The head of a switch's door handle is hollow and holds a padlock flap. It needs a top that closes it round the flap. Heights are from the back of the handle's base, other sizes from its axis.
- The handle's rim is at height 36: a long shape with round ends, 62 x 38 mm. A lip 1 mm high stands 2.4 mm inside its edge.
- The flap is 17 mm wide and runs from the lower end to 22 mm above the axis. Its top is crowned along its length with a 150 mm radius, highest at 46, and should lie flush with its surroundings. Its upper end lifts by 25°.
- The flap's pin, 3 mm thick and 32 long, lies loose across the handle, 9 below the axis at height 40.5. It must not work its way out.
- Fingers turn the head with 4.5 N m. The handle is glass-filled polyamide.
- It is never opened again. 30,000 a year.

Since the handle is never reopened, the cap is welded on, and so it is moulded in the same glass-filled polyamide. A two-plate mould makes it, because everything is open from below.

The outside continues the rim and takes the flap's 150 mm crown, with rounded edges for the fingers. The wall is 2.3 mm, so it drops over the handle's lip with 0.1 mm to spare and is located for welding. The weld is ultrasonic, and a flat lower edge would give it no ridge to melt. So a pointed ridge runs along the middle of that edge, 0.5 mm high, 1 mm wide at its root and 0.1 mm at its tip. While the cap stands on the ridge, the 1 mm lip still reaches 0.5 mm into it and locates it.

A slot 17.7 mm wide leaves 0.35 mm on each side of the flap. It must run out at the lower end, which turns the cap into a U with two long arms. A cross rib just beyond the slot's closed end stiffens the place where the arms meet, and the nose above it is thickened.

The side walls also keep the flap's pin in: their inner faces lie about 0.5 mm beyond its ends, so it needs no head or press fit. A hand couple of 4.5 N m across the 62 mm head is about 73 N at each end.

The part in CadQuery (millimetres):

```python
"""Grip cap."""

import cadquery as cq

DRAFT = 0.6
KNOB_W, KNOB_L, KNOB_Z, KNOB_H, CROWN_R, FLAP_W, FLAP_TOP = 38, 62, 36, 46, 150, 17, 22
KNOB_WALL = 2.3
LIP_H = 1
RIDGE_H, RIDGE_W = 0.5, 1


def knob_form(inset=0):
    """The crowned head of the grip."""
    crown = (
        cq.Workplane("YZ", origin=(-KNOB_W, 0, KNOB_H - CROWN_R))
        .circle(CROWN_R - inset)
        .extrude(2 * KNOB_W)
    )
    return (
        cq.Workplane("XY", origin=(0, 0, KNOB_Z))
        .slot2D(KNOB_L - 2 * inset, KNOB_W - 2 * inset, 90)
        .extrude(KNOB_H + 1 - KNOB_Z, taper=3)
        .intersect(crown)
        .faces(">Z")
        .edges()
        .fillet(3.5 - inset)
    )


# melts in the ultrasonic weld; its upper half is sunk in the wall
ridge = (
    cq.Workplane("XY", origin=(0, 0, KNOB_Z - RIDGE_H))
    .slot2D(KNOB_L - KNOB_WALL + RIDGE_W, KNOB_W - KNOB_WALL + RIDGE_W, 90)
    .slot2D(KNOB_L - KNOB_WALL - RIDGE_W, KNOB_W - KNOB_WALL - RIDGE_W, 90)
    .extrude(2 * RIDGE_H)
    .faces("<Z")
    .edges()
    .chamfer(0.45 * RIDGE_W)
)

# stiffens the end of the slot
stiffener = (
    cq.Workplane("XY", origin=(0, FLAP_TOP + 0.5, 42.8))
    .rect(2 * 12.3, 1.7, centered=(True, False))
    .extrude(KNOB_Z + LIP_H + 0.2 - 42.8, taper=DRAFT)
)

# thickens the nose
nose = (
    cq.Workplane("XY", origin=(0, 0, 41.4))
    .polyline([(7.5, 27.2), (3, 29.2), (-3, 29.2), (-7.5, 27.2)])
    .close()
    .extrude(KNOB_Z + LIP_H + 0.2 - 41.4, taper=DRAFT)
)

slot = (
    cq.Workplane("XY", origin=(0, -35, KNOB_H))
    .rect(FLAP_W + 2 * 0.35, FLAP_TOP + 0.4 + 35, centered=(True, False))
    .extrude(KNOB_Z - 2 * RIDGE_H - KNOB_H, taper=DRAFT)  # through the ridge too
)

result = knob_form().cut(knob_form(KNOB_WALL)).union(ridge).union(stiffener).union(nose).cut(slot)
```
